Two of these stand upright along the bay between the wings, one on each side, and pass wing loads into the fuselage. That makes 400 a year. Positions are (station, height above thrust line) in mm.

The bulkheads are 3 mm thick; the bay between them runs from 341 to 524. Height is free from -45 to +20. Through each plate pass:
- the wing joiner's sleeve, 12 mm diameter, at (378, 2.2)
- an incidence pin, 4 mm, at (468, -4.8)
- on the left only, an air hose of 6 mm at (410, 1)
- the wing's snap hook, 2.2 thick with a 1.4 barb on its aft side and 6 high, centred at (426, 1.5)

A 2 mm deck lies between the plates with its top at -11. Behind the rear bulkhead, up to station 564, a servo tray with 3 mm ears, top at -20.5, must slide fore and aft.

At 6 g each wing lifts 83 N, centred at station 397.

All the interfaces go straight through the plate, so it can be a flat profile: 3 mm plywood, laser-cut. One shape serves both sides. The hose hole stays empty on the right, which costs less than keeping two parts apart.

Lift reaches the plate through the sleeve's 12.2 mm hole. The bearing pressure is at most 83 / (12 × 3) = 2.3 MPa, low for plywood, and 6.7 mm of wood is left above the hole and 16 mm below. The lift acts 19 mm behind the joiner, so the pin, 90 mm back, takes 83 × 19 / 90 = 18 N. Its hole has only 0.25 mm of play, because it sets the wing's angle.

The hook snaps behind the edge of a 4 × 6.6 mm window. Three slots take tabs on the deck, and 14 mm tabs at both ends enter the bulkheads. Behind the rear one, a rail from -33 to -16 has a 3.2 mm slot, open at its end, where the tray's ear slides. There is also a 34 × 13 mm opening near the rear.

The part in build123d (millimetres):

```python
"""Side plate."""

import math
from build123d import *

PLY, THIN_PLY, TAB_PLAY = 3, 2, 0.2
FRONT_BULKHEAD_Y = 338
REAR_BULKHEAD_Y = 524
BAY_START = FRONT_BULKHEAD_Y + PLY
BAY_LOW = -20
BAY_TOP = 15
END_TAB_Z, END_TAB = -1, 14
RAIL_LOW, RAIL_TOP, RAIL_END = -33, -16, 564
DECK_Z, DECK_TABS, DECK_TAB = -11, (358, 405, 500), 20
JOINER_Y = 378
JOINER_Z = 2.2
SLEEVE_D = 12
WING_PIN_Y = 468
WING_PIN_Z = -4.8
WING_PIN_D = 4
CATCH_Y = 426
CATCH_Z = 1.5
CATCH_THICK = 2.2
CATCH_HIGH = 6
CATCH_BARB = 1.4
HOSE_Y = 410
HOSE_Z = 1
COUPLING_D = 6
LINK_Z = -4
HORN_TOP = 5.3
LUG_DROP = 6
LUG_THICK = 2
BALL_COLLAR = 3.2
TRAY_EAR = 3
SERVO_Z = LINK_Z - BALL_COLLAR - HORN_TOP
TRAY_Z = SERVO_Z - LUG_DROP - LUG_THICK


def outline(corners, grow=0.0):
    """A face through corners (x, y) or (x, y, radius)."""
    face = Face(Wire.make_polygon([corner[:2] for corner in corners]))
    for x, y, *radius in corners:
        if radius:
            face = face.fillet_2d(radius[0], [min(face.vertices(), key=lambda v: math.hypot(v.X - x, v.Y - y))])
    if grow:
        face = Face(face.outer_wire().offset_2d(grow, kind=Kind.INTERSECTION))
    return face if face.normal_at().Z > 0 else -face


middle, length = (BAY_START + REAR_BULKHEAD_Y) / 2, REAR_BULKHEAD_Y - BAY_START
with BuildPart() as plate:
    with BuildSketch():
        with Locations((middle, (BAY_LOW + BAY_TOP) / 2)):
            Rectangle(length, BAY_TOP - BAY_LOW)
        with Locations((middle, END_TAB_Z)):
            Rectangle(length + 2 * PLY, END_TAB)
        add(outline([(REAR_BULKHEAD_Y - 45, RAIL_TOP), (REAR_BULKHEAD_Y - 12, RAIL_LOW), (RAIL_END, RAIL_LOW, 3), (RAIL_END, RAIL_TOP, 2)]))
        with Locations((RAIL_END, TRAY_Z - TRAY_EAR / 2)):  # the servo tray slides in here
            Rectangle(2 * (RAIL_END - REAR_BULKHEAD_Y - PLY), TRAY_EAR + TAB_PLAY, mode=Mode.SUBTRACT)
        with Locations(*[(y, DECK_Z - THIN_PLY / 2) for y in DECK_TABS]):
            Rectangle(DECK_TAB + TAB_PLAY, THIN_PLY + TAB_PLAY, mode=Mode.SUBTRACT)
        for y, z, diameter in [(JOINER_Y, JOINER_Z, SLEEVE_D + 0.2), (WING_PIN_Y, WING_PIN_Z, WING_PIN_D + 0.25), (HOSE_Y, HOSE_Z, COUPLING_D + 0.2)]:
            with Locations((y, z)):
                Circle(diameter / 2, mode=Mode.SUBTRACT)
        with Locations((CATCH_Y - CATCH_BARB / 2 - 0.1, CATCH_Z)):
            Rectangle(CATCH_THICK + CATCH_BARB + 0.4, CATCH_HIGH + 0.6, mode=Mode.SUBTRACT)
        with Locations((499, 2)):
            SlotOverall(34, 13, mode=Mode.SUBTRACT)
    extrude(amount=PLY)

result = plate.part
```
